The left hand of a small companion robot is a plastic box with 2 mm walls, open on top, and this part closes it for good and forms the back of the hand. From the wrist's centre, with x outward and y toward the arm, in mm, the box's outer corners (with radii) are (−14.5, 0; 6), (13.5, 0; 7), (10.5, −34; 14), (−21, −51; 5.2), (−26.5, −41; 5.2), (−5.5, −28.5; 5) and (−11.5, −13; 12), and a thumb joins it with corners (−3, −12), (−27, −18.5), (−29, −10) and (−5, −2.5), all of radius 3.8; the flat rim lies 15.5 mm above the wrist's centre. People hold the hand and press it down with up to 50 N, so no edge may be sharp; 2,000 a year are needed.

People will hold this hand, so the cap follows the box's outline exactly and its top edge is rounded by 3.6 mm, 3.2 mm on the thumb. It is moulded in ABS and bonded on; pressure from above goes straight into the rim.

The plate stands 4 mm over the rim, which gives the rounding its depth. Solid, that would sink as it cools, so the finger block is cored from below to 2.4 mm. The thumb stands 3.8 mm over the rim; solid, it would be 1.6 times as thick as the cored block and would sink too. So it is also cored from below to 2.4 mm: 1.4 mm deep, from the lip outward, with 3 mm left along its sides and tip to stand on the rim.

A lip 1.5 mm deep and 1.2 mm thick drops inside the box's wall with 0.15 mm of play. It places the cap while the adhesive sets. Only the finger block has it, which is enough to fix position and angle.

A groove 0.6 mm wide and deep along the block marks a seam between the fingers.

CAD program (CadQuery, mm):

```python
"""Left hand cap."""

import math

import cadquery as cq

WALL = 2.4  # shells
WALL_DRAFT = 1
GROOVE = 0.6
HAND = [(-14.5, 0, 6), (13.5, 0, 7), (10.5, -34, 14), (-21, -51, 5.2), (-26.5, -41, 5.2), (-5.5, -28.5, 5), (-11.5, -13, 12)]  # x, y and radius of each corner
THUMB = [(-3, -12), (-27, -18.5), (-29, -10), (-5, -2.5)]
HAND_HIGH = 19.5
HAND_SEAM = ((3.5, -33), (-19.5, -45.5))
CAP_ROUND = 3.6
THUMB_ROUND = 3.2
THUMB_CORNER = 3.8
HAND_WALL = 2
HAND_SPLIT = 15.5


def pad(start, end, outline, draft=0):
    """Extrudes an outline along Z. With a draft it narrows from start to end."""
    return (
        cq.Workplane("XY")
        .add(outline.translate(cq.Vector(0, 0, start)))
        .toPending()
        .extrude(end - start, taper=draft)
    )


def polygon(corners):
    """A closed outline with rounded corners, each given as x, y and radius."""
    wire = cq.Wire.makePolygon([cq.Vector(x, y, 0) for x, y, _ in corners], close=True)
    face = cq.Face.makeFromWires(wire)
    for x, y, radius in corners:
        corner = min(face.Vertices(), key=lambda v: math.hypot(v.X - x, v.Y - y))
        face = face.fillet2D(radius, [corner])
    return face.outerWire()


def band(start, end, width, bottom, high):
    """A slot with its round ends on two points."""
    (x0, y0), (x1, y1) = start, end
    return (
        cq.Workplane("XY", origin=((x0 + x1) / 2, (y0 + y1) / 2, bottom))
        .slot2D(math.hypot(x1 - x0, y1 - y0) + width, width, math.degrees(math.atan2(y1 - y0, x1 - x0)))
        .extrude(high)
    )


def hand_outlines(inset=0):
    """Of the fingers' block and of the thumb."""
    outlines = (polygon(HAND), polygon([(x, y, THUMB_CORNER) for x, y in THUMB]))
    return [outline.offset2D(-inset)[0] if inset else outline for outline in outlines]


fingers, thumb = hand_outlines()
cap = pad(HAND_SPLIT, HAND_HIGH, fingers).faces(">Z").edges().fillet(CAP_ROUND)
cap = cap.union(pad(HAND_SPLIT, HAND_HIGH - 0.2, thumb).faces(">Z").edges().fillet(THUMB_ROUND))
cap = cap.cut(band(*HAND_SEAM, GROOVE, HAND_HIGH - GROOVE, GROOVE))

lip = hand_outlines(HAND_WALL + 0.15)[0]
cap = cap.union(pad(HAND_SPLIT - 1.5, HAND_SPLIT, lip))  # a hollow lip locates it
cap = cap.cut(pad(HAND_SPLIT - 1.5, HAND_HIGH - WALL, hand_outlines(HAND_WALL + 1.35)[0], WALL_DRAFT))

# The thumb's core ends at the lip, which stays rooted in the plate
thumb_top = HAND_HIGH - 0.2 - WALL
thumb_core = pad(HAND_SPLIT, thumb_top, hand_outlines(HAND_WALL + 1)[1], WALL_DRAFT)
cap = cap.cut(thumb_core.cut(pad(HAND_SPLIT, thumb_top, lip, -WALL_DRAFT)))

result = cap
```
